This plate ties six rotor arms to a drone's body and carries its electrics. Datum: its centre, x forward.

- Arms at 30°, 90° and every 60° on. Their sockets stand on the plate, with M10 screws at radii 173 and 407, 36 mm either side. A second plate closes them 132 mm higher, middle to middle.
- Each arm lifts 3.1 kN at radius 2,400 (2.5 g).
- Saddles on the four diagonal arms: M8 at radius 720, 60 mm either side.
- Battery bays: roofs underneath, from y = ±325 outward.
- Lead grommets, 42 mm across, at (420, -352), (-200, -352) and half a turn round.
- M8 bus post in the centre. Contactors midway between arms: M5 at radii 264 and 336.
- M5 feet: (-605 ± 50, ±165), (605 ± 60, 165), (605 ± 35, -165), (-230 ± 15, ±30), and a 116 mm square about (605, 0).
- Circuit board, 8 mm above the plate: standoffs pressed into 4.2 mm holes, 98 x 118 mm about (-605, 0).
- 10 a year.

Opposite arms bend against each other across the hub, so this plate works as the lower flange of a beam. The moment is 3.1 kN x 2.4 m = 7.5 kN m, and over 132 mm that pulls with 57 kN.

Four M10 screws a socket then press with 14 kN each, or 355 MPa in a 4 mm plate. That settles 7075-T6; 5052 would yield. The middle ears are 180 mm wide, and less two 11 mm holes they see at most 90 MPa.

It is laser-cut flat, so some 120 holes cost little and all lie true to each other. The plate is 1,400 mm long. It is 880 wide only at the middle and the corners, where sockets and saddles need it; drawing the edges in to 780 between them saves about 1 kg. Rivets run at y = ±339, close to the bays' walls, so the pull goes into the walls and bends their roofs little. Four 48 mm holes clear the grommets' collars.

The model, in build123d:

```python
"""Deck. Its underside is drawn at z = 0; DECK_TOP and DECK_UNDER are heights from the plane of the arms."""

from build123d import *

BEARINGS = (30, 90, 150, 210, 270, 330)
SOCKET_R = 160
SOCKET_L = 260
SOCKET_COLLAR = 26
SOCKET_FLAT = 64
SOCKET_SCREW_Y = 36
SOCKET_X = (SOCKET_COLLAR / 2, SOCKET_L - SOCKET_COLLAR / 2)
PLATE_T, DECK_X, DECK_Y, DECK_EAR_Y = 4, 700, 390, 440
DECK_TOP = -SOCKET_FLAT
DECK_UNDER = -SOCKET_FLAT - PLATE_T
DECK_RIVET_X, BACKING_RIVET_X, DECK_RIVET_Y = (70, 100, 130, 160, 240, 370, 465, 500, 535), (570, 605, 665, 688), 339  # close to the bay walls
DECK_RIVETS = [(s * x, DECK_RIVET_Y) for x in DECK_RIVET_X + BACKING_RIVET_X for s in (1, -1)]
SADDLE_R = 720
SADDLE_SCREW_Y = 60
SHEET_T = 2
BAY_TOP = DECK_UNDER
RIVET_HOLE_D = 5.1
PACK_X, PACK_Y, PACK_Z = (-920, -300, 320), 567, -480
PLUG_X = 100
RISER_Y = 352
GROMMET_D = 34
CONTACTOR_R = 300
CONTACTOR_FOOT = 36
UNITS = {"converter": (130, 70, 36), "battery": (150, 80, 40), "termination": (100, 60, 30), "radio": (90, 56, 22), "receiver": (80, 70, 20), "autopilot": (110, 80, 30),
         "fuse": (60, 18, 24)}
FUSE_HOLDER = (230, 30)
UNIT_X = 605
UNIT_Y = 165
UNIT_INSET = 15
POWER_HOLES = (98, 118)
STANDOFF_H = 12
DAMPER_PITCH = 116
CLEAR = {3: 3.4, 4: 4.5, 5: 5.5, 6: 6.6, 8: 9, 10: 11}
SIDES = (-1, 1)


def grid(pitch_x, pitch_y):
    return [(a * pitch_x / 2, b * pitch_y / 2) for a in SIDES for b in SIDES]


HALF_TURN = Rot(0, 0, 180)
BOTH_SIDES = (Location(), HALF_TURN)
ARMS = [Rot(0, 0, b) for b in BEARINGS]
DIAGONALS = [arm for arm, b in zip(ARMS, BEARINGS) if b % 90]
WEDGES = [Rot(0, 0, 180 + 60 * k) for k in range(6)]  # between the arms, one for each pack
PACKS = [side * Pos(x, -PACK_Y, PACK_Z) for side in BOTH_SIDES for x in PACK_X]
SOCKETS = [arm * Pos(SOCKET_R, 0, 0) for arm in ARMS]
SADDLES = [arm * Pos(SADDLE_R, 0, 0) for arm in DIAGONALS]
SOCKET_SCREWS = [(x, side * SOCKET_SCREW_Y) for x in SOCKET_X for side in SIDES]
SADDLE_FEET = [saddle * Pos(0, side * SADDLE_SCREW_Y, DECK_TOP) for saddle in SADDLES for side in SIDES]
RISERS = [pack * Pos(PLUG_X, PACK_Y - RISER_Y, BAY_TOP - SHEET_T / 2 - PACK_Z) for pack in PACKS]
DECK_UNITS = {"converter": [Pos(-UNIT_X, side * UNIT_Y, DECK_TOP) for side in SIDES], "battery": [Pos(UNIT_X, UNIT_Y, DECK_TOP)],
              "termination": [Pos(UNIT_X, -UNIT_Y, DECK_TOP)], "fuse": [Pos(-FUSE_HOLDER[0], side * FUSE_HOLDER[1], DECK_TOP) for side in SIDES]}
CONTACTORS = [wedge * Pos(CONTACTOR_R, 0, DECK_TOP) for wedge in WEDGES]
POWER_PLACE = Pos(-UNIT_X, 0, DECK_UNDER + STANDOFF_H)
POWER_POSTS = [POWER_PLACE * Pos(x, y, 0) for x, y in grid(*POWER_HOLES)]
DAMPERS = [Pos(UNIT_X + x, y, DECK_TOP) for x, y in grid(DAMPER_PITCH, DAMPER_PITCH)]


def unit_feet(kind):
    return [Pos(side * (UNITS[kind][0] / 2 - UNIT_INSET), 0, 0) for side in SIDES]


def feet_of(units):
    return [place * foot for kind, places in units.items() for place in places for foot in unit_feet(kind)]


DECK_FEET = feet_of(DECK_UNITS) + [c * Pos(side * CONTACTOR_FOOT, 0, 0) for c in CONTACTORS for side in SIDES]


def plan(places):
    return [(p.position.X, p.position.Y) for p in places]


def punch(points, d):
    with Locations(*points):
        Circle(d / 2, mode=Mode.SUBTRACT)


def mirrored(half):
    """An outline from its right half."""
    return [*half, *((-x, y) for x, y in half[::-1])]


quarter = [(DECK_X, DECK_EAR_Y), (560, DECK_EAR_Y), (520, DECK_Y), (130, DECK_Y), (90, DECK_EAR_Y)]
with BuildPart() as deck:
    with BuildSketch() as outline:
        Polygon(*mirrored([*((x, -y) for x, y in quarter[::-1]), *quarter]), align=None)
        fillet(outline.vertices(), 12)
        punch(plan(socket * Pos(*p, 0) for socket in SOCKETS for p in SOCKET_SCREWS), CLEAR[10])
        punch([*plan(SADDLE_FEET), (0, 0)], CLEAR[8])
        punch([(x, side * y) for x, y in DECK_RIVETS for side in SIDES], RIVET_HOLE_D)
        punch([p for p in plan(RISERS) if abs(p[0]) < DECK_X], GROMMET_D + 14)
        punch(plan(DECK_FEET + DAMPERS), CLEAR[5])
        punch(plan(POWER_POSTS), 4.2)
    extrude(amount=PLATE_T)

result = deck.part
```
